Design the piece that closes the underside of a drone's front arm. The arm is a glass-filled nylon channel with 1.3 mm walls, and twists too easily while open. A hard landing puts 0.7 N m of torsion into it, which your piece must help to carry.

Datum: hinge axis at the arm's top face, x toward the motor, z up. The channel is 11.2 mm wide inside at x = 24 and 9.9 mm at x = 60. It starts in a round knuckle of 6.7 mm inside radius and flares from x = 64 into the motor pod. A leg flange of 12.6 mm radius sits round x = 88.

The arm's underside runs at z = -20.5 to x = 8, rises to -14.8 at x = 24 and to -11 at x = 68. Bosses for 2 mm screws end at z = -11.1 (x = 32) and -8.5 (x = 62). Wires lie inside. Nothing may stand below the underside. Yearly need: 40,000.

Screws alone would let the joint slip under torsion, so the cover is bonded along both walls. A lip 1.95 mm high, 0.8 mm thick near the motor and 1 mm at the knuckle, gives the epoxy its area, with 0.15 mm left for the glue on each side. The box encloses about 117 mm² near x = 60, so 0.7 N m makes a shear flow of 700 / (2 x 117) = 3 N/mm, or 1.5 MPa in the bond.

PA6-GF30 matches the arm, so both swell and stretch alike. Injection moulding forms the sloping floor, 0.85 mm thick, with lip and cups in one piece.

Two cups of about 6 mm rise to the arm's bosses. Each has a 1 mm seat, with the screw head sunk below it, so the underside stays smooth. The screws hold the cover while the glue cures. It ends at x = 74.8, just short of the leg's flange.

The model, in build123d:

```python
"""Front arm cover."""

import math
from functools import cache
from build123d import *

DRAFT = 1
ROOT_FILLET = 0.3                   # where the lip meets the floor
CLEAR = 2.3
WELL = 4.3
FOLD, REAR_FOLD = 98, 100           # from here to REAR_CAM_LIFT: values of the arms' hinges, which don't shape the cover
RIDGE_R = 4.5
RAMP = 40
OVERRUN = 5
REAR_OVERRUN = FOLD + OVERRUN - REAR_FOLD
CAM_LIFT, REAR_CAM_LIFT = (round(RIDGE_R * math.sin(math.radians(angle)) * math.tan(math.radians(RAMP)), 2) for angle in (OVERRUN, REAR_OVERRUN))
ARM_WALL, POD_R, POD_H = 1.3, 14.5, 11
FRONT_LENGTH = 88
REAR_LENGTH = 94
REAR_RISE = 6
ARMS = {
    "front": dict(length=FRONT_LENGTH, knuckle=8, root=7.4, tip=5.9, blend=24, way=1, fold=FOLD, lift=CAM_LIFT, pod=0, elbow=-17.6,
                  top=[(-25, 0), (125, 0)], bottom=[(-25, -20.5), (8, -20.5), (24, -14.8), (68, -POD_H), (125, -POD_H)]),
    "rear": dict(length=REAR_LENGTH, knuckle=9, root=7.8, tip=6.2, blend=2.5, way=-1, fold=REAR_FOLD, lift=REAR_CAM_LIFT, pod=REAR_RISE, elbow=-18,
                 top=[(-25, 1.5), (14, 1.5), (76, REAR_RISE), (125, REAR_RISE)],
                 bottom=[(-25, -21), (8, -21), (24, -12.6), (76, REAR_RISE - POD_H), (125, REAR_RISE - POD_H)]),
}
COVER_SCREWS = (32, 62)
COVER_CUP = 3
COVER_TOP, LIP_TOP, LIP_T, BOND_LINE = 0.9, 2, 0.8, 0.15      # the cover's floor and its bonded lip, from the arm's underside


def tan(angle):
    return math.tan(math.radians(angle))


def peg(d, z0, z1, at=(0, 0), draft=DRAFT):
    """A round boss or hole, d across at z0, that narrows toward z1."""
    plane, height = Plane((*at, z0), x_dir=(1, 0, 0), z_dir=(0, 0, z1 - z0)), abs(z1 - z0)
    return Solid.make_cone(d / 2, d / 2 - height * tan(draft), height, plane) if draft else Solid.make_cylinder(d / 2, height, plane)


def rounded(xs, ys, z, radius=0):
    """A rectangle at height z."""
    with BuildSketch(Plane.XY.offset(z)) as sketch:
        with Locations((sum(xs) / 2, sum(ys) / 2)):
            size = abs(xs[1] - xs[0]), abs(ys[1] - ys[0])
            RectangleRounded(*size, radius) if radius else Rectangle(*size)
    return sketch.sketch.face()


def block(xs, ys, z0, z1, radius=0, draft=DRAFT):
    """A rib, pad or pocket of that size at z0, that narrows toward z1."""
    (x0, x1), (y0, y1), d = sorted(xs), sorted(ys), abs(z1 - z0) * tan(draft)
    ends = rounded((x0, x1), (y0, y1), z0, radius), rounded((x0 + d, x1 - d), (y0 + d, y1 - d), z1, radius and radius - d)
    return Solid.make_loft([end.outer_wire() for end in ends], ruled=True)


def both(size):
    return -size / 2, size / 2


def under(line, radius=0, lift=0, plane=Plane.YZ, reach=60):
    """All that lies under a line of (along, z) corners, right across."""
    points = [(a, z + lift) for a, z in line]
    with BuildPart() as part:
        with BuildSketch(plane):
            with BuildLine():
                FilletPolyline(points, radius=radius) if radius and len(points) > 2 else Polyline(points)
                Polyline(points[-1], (points[-1][0], -80), (points[0][0], -80), points[0])
            make_face()
        extrude(amount=reach, both=True)
    return part.part


def drafted(face, z, draft=DRAFT):
    """A flat outline drawn to height z, narrowing as it goes."""
    way = Vector(0, 0, z - face.center().Z)
    return Solid.extrude_taper(face if face.normal_at().dot(way) > 0 else -face, way, draft)


def inside_corners(shape, room=0):
    """The sharp inside edges of a solid; with room, only those whose two faces reach that far."""
    met, corners = {}, ShapeList()
    for face in shape.faces():
        for edge in face.edges():
            other = met.setdefault(edge, face)
            if other is not face:
                middle, along = edge @ 0.5, edge % 0.5
                ways = face.normal_at(middle).cross(along), along.cross(other.normal_at(middle))
                if ways[0].dot(other.normal_at(middle)) > 0.5 and (not room or all(f.distance_to(middle + w * room) < room / 10 for f, w in zip((face, other), ways))):
                    corners.append(edge)
    return corners


@cache
def arm_walls(arm, inset=0):
    """Knuckle, beam and pod in plan, drafted upward."""
    size = ARMS[arm]
    length, root, tip = size["length"], size["root"] - inset, size["tip"] - inset
    with BuildSketch(Plane.XY.offset(-23)) as sketch:
        Circle(size["knuckle"] - inset)
        with Locations((length, 0)):
            Circle(POD_R - inset)
        Polygon((0, -root), (length, -tip), (length, tip), (0, root), align=None)
        fillet(sketch.vertices().filter_by_position(Axis.X, length / 2, length), size["blend"] + inset)
        fillet(sketch.vertices().filter_by_position(Axis.X, 0.5, size["knuckle"]), 12 + inset)
    return drafted(sketch.sketch.face(), 10, 0.6)


def arm_below(arm, line, lift=0):
    return under(ARMS[arm][line], 40 if line == "top" else 14, lift, Plane.XZ, 30)


def arm_bottom(arm, x):
    line = ARMS[arm]["bottom"]
    return next(z0 + (z1 - z0) * (x - x0) / (x1 - x0) for (x0, z0), (x1, z1) in zip(line, line[1:]) if x <= x1)


arm = "front"

end, low = ARMS[arm]["length"] - POD_R + 1.3, ARMS[arm]["pod"] - POD_H
with BuildPart() as tray:                      # the room inside the lip
    mouth = section(arm_walls(arm, ARM_WALL + BOND_LINE + LIP_T), Plane.XY.offset(low + LIP_TOP + 0.1), mode=Mode.PRIVATE)
    add(drafted(mouth.face(), -23, 0.6))
    add(Pos(-0.2, 0) * arm_below(arm, "bottom", COVER_TOP), mode=Mode.SUBTRACT)      # set back, so that the floor keeps its wall on the slopes
with BuildPart() as part:
    add(arm_walls(arm, ARM_WALL + BOND_LINE))
    add(arm_below(arm, "bottom", LIP_TOP), mode=Mode.INTERSECT)
    add(tray.part, mode=Mode.SUBTRACT)
    fillet(inside_corners(part.part), ROOT_FILLET)
    add([peg(WELL + 2, arm_bottom(arm, x) - 1, arm_bottom(arm, x) + COVER_CUP, (x, 0), 2) for x in COVER_SCREWS])
    add(arm_below(arm, "bottom", 0.05), mode=Mode.SUBTRACT)
    add(block((end, 130), both(40), low - 1, 10, draft=-DRAFT), mode=Mode.SUBTRACT)
    for x in COVER_SCREWS:
        z = arm_bottom(arm, x) + COVER_CUP
        add([peg(WELL - 0.2, z - 1, z - 5, (x, 0), -2), peg(CLEAR, z - 2, z + 1, (x, 0), 0)], mode=Mode.SUBTRACT)

result = part.part
```
